- **Job:** hold a 2.6 kg battery against the back wall of its box. The box belongs to a glass lifter that is tilted flat and turned through a full circle, so the battery pulls in every direction with 26 N, and more when the lifter is knocked in a van.
- **Battery:** 151 mm long, 94 mm wide and standing 65 mm off the wall. Its terminals are on one long side, 62 mm from the middle, and must stay free.
- **Fixing points:** two M5 nuts in the wall, on the battery's long centreline, 86 mm either side of its middle.
- **Room:** a charger begins 96 mm from the middle at one end. In front there is 25 mm to the lid.
- **Service:** the battery is changed in the yard with a screwdriver.
- **Volume:** 200 a year.

Two screws on one line have to stop movement along three axes, so the strap is a hat with ears. Its top keeps the battery on the wall, its legs hold the ends, and a tab folded 20 mm down each long side stops it sliding out sideways. Such cases vary by about 1 mm either way, so ends and sides have 1 mm of play each. With only 0.3 mm, a case of 152 mm wouldn't enter the 151.6 mm between the legs. The top lies 68 mm off the wall, with a 5 mm strip of soft foam glued under it. A bare top at 65 mm would let a case that stands 64 mm rattle. Any of these cases squeezes the foam to between 2 and 4 mm, and the tabs reach at least 16 mm down its sides.

The band is 50 mm wide and the tabs 40 mm, centred, so they stay well away from the terminals. The feet are 18 mm long and end 94.5 mm from the middle, 1.5 mm short of the charger. Each has a 5.5 mm hole for its M5 screw.

The blank is a flat cross, laser cut from 1.5 mm galvanised sheet and folded: feet, legs, then tabs. The zinc is already on, so the strap needs no coating inside a closed box.

The part in CadQuery (millimetres):

```python
"""Battery strap. A hat over the battery's length, with a tab over each long side"""

import cadquery as cq

SIDES = (-1, 1)
SHEET, BEND_R = 1.5, 1.5
M5_HOLE = 5.5
BATTERY = (151, 94, 65)
STRAP_W, STRAP_FOOT, STRAP_PLAY, STRAP_TAB, STRAP_TAB_W, STRAP_SCREW_X = 50, 18, 1, 20, 40, 86
STRAP_RISE = 3  # room over the case for a 5 mm strip of soft foam, glued under the top


def folded(corners, thickness=SHEET, radius=BEND_R):
    """The section of a folded sheet. The corners run along one face, and the metal lies to their left."""
    points = [cq.Vector(*corner) for corner in corners]
    ways = [(b - a).normalized() for a, b in zip(points, points[1:])]
    pairs = list(zip([ways[0], *ways], [*ways, ways[-1]]))
    others = [p + cq.Vector(-(a + b).y, (a + b).x) * (thickness / (1 + a.dot(b))) for p, (a, b) in zip(points, pairs)]
    section = cq.Sketch().polygon([*points, *others[::-1], points[0]])
    for near, far, (a, b) in list(zip(points, others, pairs))[1:-1]:
        inside, outside = (far, near) if a.cross(b).z > 0 else (near, far)
        for corner, r in ((inside, radius), (outside, radius + thickness)):
            section = section.reset().vertices(cq.selectors.NearestToPointSelector(corner.toTuple())).fillet(r)
    return section.reset()


half, side, top = BATTERY[0] / 2 + STRAP_PLAY, BATTERY[1] / 2 + STRAP_PLAY, BATTERY[2] + STRAP_RISE
hat = [(-half - STRAP_FOOT, 0), (-half, 0), (-half, top), (half, top), (half, 0), (half + STRAP_FOOT, 0)]
tabs = [(-side, top - STRAP_TAB), (-side, top), (side, top), (side, top - STRAP_TAB)]

strap = cq.Workplane("XZ").placeSketch(folded(hat)).extrude(STRAP_W / 2, both=True)
strap = strap.union(cq.Workplane("YZ").placeSketch(folded(tabs)).extrude(STRAP_TAB_W / 2, both=True))
strap = strap.cut(
    cq.Workplane("XY", origin=(0, 0, -SHEET))
    .pushPoints([(s * STRAP_SCREW_X, 0) for s in SIDES])
    .circle(M5_HOLE / 2)
    .extrude(3 * SHEET)
)

result = strap
```
